A winding spindle turns at up to 12,000 rpm in two ball bearings. This part keeps their inner rings apart, so that one nut at the tail can clamp the whole stack against the spindle's shoulder.

- Facing sides of the two inner rings: 90 mm apart.
- Inner rings: 12 mm bore; 17.1 mm over the shoulder in front, 18.4 mm at the rear.
- Spindle: 12.008 mm at both bearing seats, 11.7 mm between them.
- The housing round it has an 18 mm bore and stands still.
- The stack is drawn up by an M12 x 1 nut.
- The arbor seat at the spindle's nose may run out by 0.05 mm at most, so the part must not bend the spindle.
- Greased, closed surroundings.
- 1,800 a year.

The part is a plain tube in compression, and what matters is that its ends are parallel. If they are not, the nut's force bends the spindle and the nose runs out.

I cut it from precision steel tube, C45, 16 x 2, ream the bore to 12.1 mm and grind both ends parallel at 90 mm. The tube's own bore is nominally 12 mm and would not pass over the 12.008 mm seats. Turning it from bar would mean boring a 12 mm hole 90 mm deep for no gain.

The outside is 16 mm. That leaves 1 mm all round to the still housing and stays within both rings' shoulders, so it touches only the inner rings. The 12.1 mm bore slides over the 12.008 mm seats with 0.09 mm to spare and needs no fit, because the end faces do the work. The wall is just under 2 mm, which gives π/4 x (16² - 12.1²) = 86 mm² to carry the clamping force.

The part in FreeCAD (millimetres):

```python
"""Bearing spacer."""

import FreeCAD as App
import Part
from FreeCAD import Vector

BEARING_6001, BEARING_6201 = (12, 17.1, 28, 8), (12, 18.4, 32, 10)
SPINDLE_CAP_Y = (340, 348)
FRONT_BEARING_Y = (SPINDLE_CAP_Y[1], SPINDLE_CAP_Y[1] + BEARING_6001[3])  # the front bearing's two sides, along the spindle
HOUSING_Y = (372, 456)
REAR_BEARING_Y = (HOUSING_Y[1] - BEARING_6201[3], HOUSING_Y[1])
SPACER_TUBE, SPACER_BORE, SPACER_L = 16, 12.1, REAR_BEARING_Y[0] - FRONT_BEARING_Y[1]

inside = SPACER_BORE
outside = SPACER_TUBE
length = SPACER_L

boss = Part.makeCylinder(outside / 2, length)
bore = Part.makeCylinder(inside / 2, length)

result = boss.cut(bore)
Part.show(result)
```
